- Job: keep weld spatter and dust off the chromed piston rod of a robot's counterbalance.
- It is clamped to a fixed collar, Ø64 and 24 long, and to the rod, Ø36, just short of a shoulder at the rod's end. Both get a 9 mm wide hose clip.
- The distance from the collar's end to that shoulder runs from 75 to 274 mm as the arm moves, many times a minute.
- A casting's wall passes 59 mm from the rod's axis.
- Between its two clamped ends it must not touch the rod.
- Traces of hydraulic oil inside; 5 to 40 °C.
- 900 a year.

The folded part must follow from about 47 to 246 mm. Eight folds of 13 mm pitch have about 335 mm of wall along their flanks, so at full stroke they still aren't pulled flat. Closed up, their walls add up to about 32 mm, which fits into 47.

The deepest folds reach 58 mm from the axis, just inside the casting's wall, and get shallower toward the rod's end. Their roots stay at 27 mm, 9 mm clear of the rod. The flanks are only about 1.5 mm thick at the deepest folds, so that they bend easily.

NBR stands the oil. The part is pressed in a split mould round a core, then blown off it with air: the roots have to stretch over the core from 27 to 52 mm radius, nearly double, which this rubber allows. Both cuffs are slightly smaller than their seats and have 2 mm walls under the clips.

Both ends are clamped tight, but the space round the rod has a section of about 35 cm², so over the 199 mm of stroke about 0.7 litres of air must get in and out. Without a way for it, the folds would be sucked in toward the rod and blown out toward the casting. So there are four Ø6 holes, one midway up each flank of the second and third folds from the collar. Together they open 1.1 cm²: in a stroke of one second the air passes at about 6 m/s, which takes about 0.6 mbar. The holes lie in line and are punched after moulding, in one go along the axis. The part is clamped on with them facing down, where little spatter gets in.

CAD program (FreeCAD, mm):

```python
"""Bellows, at its moulded length, round the rod's axis z; +y faces down. The collar's end lies at z = 520, the shoulder at the rod's end at z = 652."""

import FreeCAD as App
import Part
from FreeCAD import Vector

X = Vector(1, 0, 0)
Z = Vector(0, 0, 1)
ORIGIN = Vector(0, 0, 0)
SHOULDER_Y, SHOULDER_Z = 410, 865
LEAN_BACK = 40
PLAY = 0.06
PIVOT_Y = -420
PIVOT_Z = 756
CRANK_Y = -172
CRANK_Z = -30
BALANCER_X = 247
ROD_D = 36
GLAND_TO = 496
ROD_EYE_NECK = 66


def turned(profile):
    """Revolves (radius, height) about z."""
    points = [Vector(r, 0, z) for r, z in profile]
    return Part.Face(Part.makePolygon(points + points[:1])).revolve(ORIGIN, Z, 360)


LINK_POSE = App.Placement(Vector(0, SHOULDER_Y, SHOULDER_Z), App.Rotation(X, LEAN_BACK))
PIVOT, CRANK = Vector(BALANCER_X, PIVOT_Y, PIVOT_Z), LINK_POSE.multVec(Vector(BALANCER_X, CRANK_Y, CRANK_Z))
BALANCER_L = (CRANK - PIVOT).Length
ROD_TO = round(BALANCER_L) - ROD_EYE_NECK
GLAND_NOSE = 520
ROD_R = (ROD_D - PLAY) / 2
BELLOWS_FOLDS, BELLOWS_ROOT, BELLOWS_PITCH, BELLOWS_WALL = (44, 50, 52, 52, 51, 48, 43, 37), 27, 13, 2


def bellows_inside():
    """Its folds are deep enough to follow the whole stroke."""
    z = GLAND_NOSE + 3
    folds = [q for k, r in enumerate(BELLOWS_FOLDS) for q in ((r, z + (k + 0.5) * BELLOWS_PITCH), (BELLOWS_ROOT, z + (k + 1) * BELLOWS_PITCH))]
    return [(31.9, GLAND_TO + 1), (31.9, z), *folds, (ROD_R - 0.1, ROD_TO - 21), (ROD_R - 0.1, ROD_TO - 3)]


def bellows_outside():
    inside = bellows_inside()
    cuffs = [(r + BELLOWS_WALL, z + shift) for (r, z), shift in zip(inside[:2] + inside[-2:], (0, -BELLOWS_WALL, BELLOWS_WALL, 0))]
    return [*cuffs[:2], *[(r + 3 * BELLOWS_WALL, z) for r, z in inside[2:-2]], *cuffs[2:]]


profile = [*bellows_inside(), *bellows_outside()[::-1]]
# Punched after moulding: one cut along z, from behind the third fold to before the second, goes through their four flanks
BREATHER_D, BREATHER_R = 6, 42
breather = Part.makeCylinder(BREATHER_D / 2, 2 * BELLOWS_PITCH, Vector(0, BREATHER_R, GLAND_NOSE + 3 + BELLOWS_PITCH), Z)

result = turned(profile).cut(breather)
Part.show(result)
```
